- Job: close the payload and autopilot bay of a survey drone and complete the smooth back of its body. It is opened by hand before every flight.
- Datum: x forward, z up. It rests on a flat rim whose top is at z 163.5 at x = 0 and rises 3.6° forward.
- Opening along the rim: from 119 ahead to 327 behind x = 0. Half width 95 mm back to -50, 82 at -125 and 60 at -327.
- Body's back: z 163 at x -320, 176 at -200, 187 at -80, 192 at 60.
- Sides: the wing root fairings swell out of the body along the wide part. At the lid's edge they stand about 10 mm above the body at x = 0, and they run out toward x -80.
- Front: a latch with a flush plate 42 x 29 x 1.5 mm, front edge at x 117, and a channel 8 mm wide below it, reaching 7 mm under the outer surface. Its bolt, 4 mm wide and down to 10 mm under the surface, runs forward into a catch on the body: an upright plate 28 mm wide, from 1.5 to 16 mm under the surface, 0.8 mm ahead of the latch.
- Rear: a tongue 26 x 40 x 2 mm, centred at -321, hooks under the body.
- Suction up to 28 N at 25 m/s; rain.
- 400 a year.

A light, curved lid with pockets on both faces suits moulded bead foam, parted on its flat seat. The top continues the body's surface, and a 0.6 mm gap all round lets the lid drop in without rubbing.

Inside, the foam is hollowed to a 5 mm skin. Along the wide part, a band about 11 mm wide stays at the edge to rest on the rim and slow the rain. The deep hollow stops 70 mm ahead of x = 0, so thick foam surrounds the latch pocket.

The tongue lies in a 2 mm recess and stands out nearly 8 mm behind the lid. It holds the rear end, and the latch holds the front, so 28 N of suction is shared between the two ends. The front edge is cut back below the latch to clear the catch on the body.

The part in CadQuery (millimetres):

```python
"""Main hatch."""

import math
import cadquery as cq

SEAM = 0.6  # round hatches and covers
RIM_T = 1.0
PLATE_T = 2.0
LINING = 5
TAIL_JOINT_X, NOSE_X, THRUST_Z = -570, 486, 88
FUSELAGE_ROWS = [
    (TAIL_JOINT_X, 46, 61, 141, 101, 3.4, 3.4),
    (-440, 63, 51, 151, 100, 3.6, 3.5),
    (-320, 79, 39, 163, 98, 3.8, 3.7),
    (-200, 93, 27, 176, 96, 3.8, 3.9),
    (-80, 102, 19, 187, 94, 3.9, 4.0),
    (60, 106, 16, 192, 92, 4.0, 4.0),
    (200, 106, 16, 188, 90, 3.6, 4.0),
    (300, 99, 18, 176, 89, 3.2, 3.8),
    (380, 84, 24, 160, 88, 2.8, 3.3),
    (440, 63, 35, 143, 88, 2.4, 2.6),
    (NOSE_X, 39, 49, 127, THRUST_Z, 2.0, 2.0),
]
FAIRING_ROWS = [(60, 48, 105, 6), (78, 44, 86, 6), (90, 38, 48, 5), (98, 28, 20, 4), (105, 12, 6, 2.8), (110, 1, 1, 2.2)]
CHORD, THICKNESS, CAMBER, TRAILING_EDGE = 310, 0.12, 0.04, 3.0  # section
WING_X = 147
WING_Z = 153
INCIDENCE = 4


def sloped(x, z, angle):
    """A plane across the aircraft through (x, z) that rises toward the nose by angle."""
    c, s = math.cos(math.radians(angle)), math.sin(math.radians(angle))
    return cq.Plane(origin=(x, 0, z), xDir=(c, 0, s), normal=(-s, 0, c))


SEAT = sloped(0, 162.5, 3.6)
TONGUE_L, TONGUE_W = 26, 40
TONGUE_X = -321  # middle of the tongue along its seat
LATCH = sloped(117, 191.6, -1)
LATCH_L, LATCH_W, LATCH_T, LATCH_FLOOR = 42, 29, 1.5, -6.1
BOLT_NOSE_Z = (-10, -6)
LATCH_FLOOR_X = (-38, -11)
CATCH_Z = (-16, -1.5)


def block(plane, x, width, z):
    """The box on a plane between two values of x and of z, centred across the aircraft."""
    return (
        cq.Workplane(plane)
        .workplane(offset=z[0])
        .moveTo((x[0] + x[1]) / 2, 0)
        .rect(x[1] - x[0], width)
        .extrude(z[1] - z[0])
    )


def twin(*corners):
    """The outline whose one side has these corners (u, v, radius), and whose other side mirrors them."""
    corners = [*corners, *((u, -v, r) for u, v, r in reversed(corners))]
    points = [(u, v) for u, v, _ in corners]
    sketch = cq.Sketch().polygon([*points, points[0]])
    for u, v, radius in corners:
        sketch = sketch.vertices(cq.selectors.NearestToPointSelector((u, v, 0))).fillet(radius).reset()
    return sketch


def prism(sketch, depth, offset=0.0):
    """An outline, laid on the seat or above it and extruded from there."""
    return cq.Workplane(SEAT).workplane(offset=offset).placeSketch(sketch).extrude(depth)


def evened(rows, count):
    """Rows at even steps, on curves that pass through the given ones and never overshoot them."""
    steps = [math.hypot(b[0] - a[0], b[1] - a[1]) ** 0.6 for a, b in zip(rows, rows[1:])]
    rates = [[(v - u) / h for u, v in zip(a, b)] for a, b, h in zip(rows, rows[1:], steps)]
    slopes = [rates[0], *([2 * p * q / (p + q) if p * q > 0 else 0 for p, q in zip(a, b)] for a, b in zip(rates, rates[1:])), rates[-1]]
    for i in range(count):
        s, k = i * sum(steps) / (count - 1), 0
        while k < len(steps) - 1 and s > steps[k]:
            s, k = s - steps[k], k + 1
        t, h = s / steps[k], steps[k]
        yield [
            (1 + 2 * t) * (1 - t) ** 2 * a + t * (1 - t) ** 2 * h * p + t * t * (3 - 2 * t) * b + t * t * (t - 1) * h * q
            for a, b, p, q in zip(rows[k], rows[k + 1], slopes[k], slopes[k + 1])
        ]


def hull(rows, count=18):
    """A smooth body along x through superelliptic sections."""
    sections = []
    for x, half, low, high, mid, above, below in evened(rows, count):
        points = []
        for k in range(32):
            c, s = -math.cos(k * math.pi / 16), math.sin(k * math.pi / 16)
            power, rise = (above, high - mid) if s > 0 else (below, mid - low)
            reach = (abs(c) ** power + abs(s) ** power) ** (-1 / power)
            points.append(cq.Vector(x, half * reach * c, mid + rise * reach * s))
        edge = cq.Edge.makeSpline(points, periodic=True, parameters=list(range(33)))
        sections.append(cq.Wire.assembleEdges([edge]))
    return cq.Workplane(obj=cq.Solid.makeLoft(sections))


def lining(rows, wall):
    """The inside of a hull whose wall is this thick."""
    return hull([(x, half - wall, low + wall, high - wall, *rest) for x, half, low, high, *rest in rows])


def aerofoil(y, nose, tail, thickness, camber, swell):
    """A four-digit section across y, swollen all round by swell."""
    chord = nose - tail

    def point(t):
        s = t * t
        half = 5 * thickness * chord * (0.2969 * abs(t) - 0.126 * s - 0.3516 * s**2 + 0.2843 * s**3 - 0.1036 * s**4) + TRAILING_EDGE * s / 2
        line = camber * chord * (1 - ((s - 0.4) / (0.4 if s < 0.4 else 0.6)) ** 2)
        return cq.Vector(nose - chord * s, line + math.copysign(half, t), 0)

    spots = [k / 12 for k in range(-12, 13)]
    points = [point(t) + (point(t + 1e-4) - point(t - 1e-4)).normalized().cross(cq.Vector(0, 0, swell)) for t in spots]
    points = [cq.Vector(p.x, y, p.y) for p in points]
    return cq.Wire.assembleEdges(
        [cq.Edge.makeSpline(points, parameters=list(range(25))), cq.Edge.makeLine(points[-1], points[0])]
    )


def fuselage_skin():
    sections = []
    for y, ahead, behind, swell in FAIRING_ROWS:
        share = CHORD / (CHORD + ahead + behind)
        sections.append(aerofoil(y, ahead, -CHORD - behind, THICKNESS * share, CAMBER * share, swell))
    fairing = (
        cq.Workplane(obj=cq.Solid.makeLoft(sections))
        .rotate((0, 0, 0), (0, 1, 0), -INCIDENCE)
        .translate((WING_X, 0, WING_Z))
    )
    return hull(FUSELAGE_ROWS).union(fairing).union(fairing.mirror("XZ"))


# What the opening takes out of the skin, above its rim
cover_plan = twin(
    (119 - SEAM, 95 - SEAM, 48),
    (-50, 95 - SEAM, 200),
    (-125, 82 - SEAM, 200),
    (-327 + SEAM, 60 - SEAM, 42),
)
hatch = fuselage_skin().intersect(prism(cover_plan, 50, offset=RIM_T))

# The pocket for the latch
hatch = (
    hatch.cut(block(LATCH, (-LATCH_L, 5), LATCH_W, (-LATCH_T, 5)))
    .cut(block(LATCH, (LATCH_FLOOR_X[0], 5), 8, (LATCH_FLOOR - RIM_T, 0)))
    .cut(block(LATCH, (-12.5, 5), 4.8, (BOLT_NOSE_Z[0] - 0.2, 0)))
    .cut(block(LATCH, (0, 5), LATCH_W, (CATCH_Z[0] - 0.5, 0)))
)

# The hollow of the hatch and the recess for its tongue
recess = block(SEAT, (TONGUE_X - TONGUE_L / 2, TONGUE_X + TONGUE_L / 2), TONGUE_W, (RIM_T - 2, RIM_T + PLATE_T))
ledge = prism(twin((100, 83, 8), (-76, 83, 8), (-130, 66, 20), (-300, 46, 20)), RIM_T + 3)
hollow = lining(FUSELAGE_ROWS, LINING).intersect(
    prism(twin((70, 80, 8), (-76, 80, 8), (-130, 63, 20), (-297, 43, 18)), 40)
)

result = hatch.cut(recess).cut(ledge).cut(hollow)
```
